Small wheels under the boots of a dancing toy have to roll freely one way and grip the floor when a ratchet locks their axle. There are four in a toy, so 800,000 a year.

The axle is steel, 2 mm, knurled where the wheel sits, 10.5 mm above the floor. The wheel goes on from the axle's end up to a shoulder, 14.6 mm from the axle's middle. The boot's bearing tube, which doesn't turn, faces it at 19.6 mm. The boot's arch leaves a radius of 11.3 mm. The load is about 1 N in the dance and 4 N when a child leans on the toy. It mustn't turn on the axle or mark the floor. Smooth indoor floors, some dust.

Grip on a smooth floor is what moves this toy, and a hard plastic would slide. I mould the whole wheel in TPU, which grips and bites into the axle's knurl, so it needs no separate tyre or hub.

The radius is 10.5 mm, and the tread 4.5 mm wide with its edges rounded by 0.4 mm. The bore is 1.95 mm, a light press on the 2 mm axle, with a lead-in on the side that goes on first.

A solid disc would shrink unevenly and waste material. A web of 1.4 mm joins a 5 mm hub to a rim about 1.6 mm thick, which is stiff enough for 4 N.

The hub stands 0.3 mm proud on the outside. The wheel then ends at 19.4 mm, 0.2 mm from the bearing tube, and if it touches, only the small hub rubs.

The part in OpenSCAD (millimetres):

```openscad
// Wheel, about its axle. Z = 0 is the face on the shoulder, 14.6 mm from the axle's middle, and Z runs outward.

$fn = 96;

TIGHT = 0.05;
WHEEL_R = 10.5;
WHEEL_W = 4.5;
WHEEL_WEB = 1.4;
WHEEL_EDGE = 0.4;
AXLE_D = 2;

// Points of an arc about c, from angle a0 to a1.
function arc(c, r, a0, a1, steps = 16) =
    [for (i = [0:steps]) let (a = a0 + (a1 - a0) * i / steps) c + r * [cos(a), sin(a)]];

module wheel() {
    bore = (AXLE_D - TIGHT) / 2;
    w = WHEEL_W;
    rotate_extrude()
        polygon(concat(
            [[bore, 0.3], [bore + 0.3, 0], [2.5, 0], [2.6, (w - WHEEL_WEB) / 2],
             [WHEEL_R - 1.7, (w - WHEEL_WEB) / 2], [WHEEL_R - 1.6, 0]],
            arc([WHEEL_R - WHEEL_EDGE, WHEEL_EDGE], WHEEL_EDGE, -90, 0),
            arc([WHEEL_R - WHEEL_EDGE, w - WHEEL_EDGE], WHEEL_EDGE, 0, 90),
            [[WHEEL_R - 1.6, w], [WHEEL_R - 1.7, (w + WHEEL_WEB) / 2],
             [2.6, (w + WHEEL_WEB) / 2], [2.5, w + 0.3], [bore, w + 0.3]]
        ));
}

wheel();
```
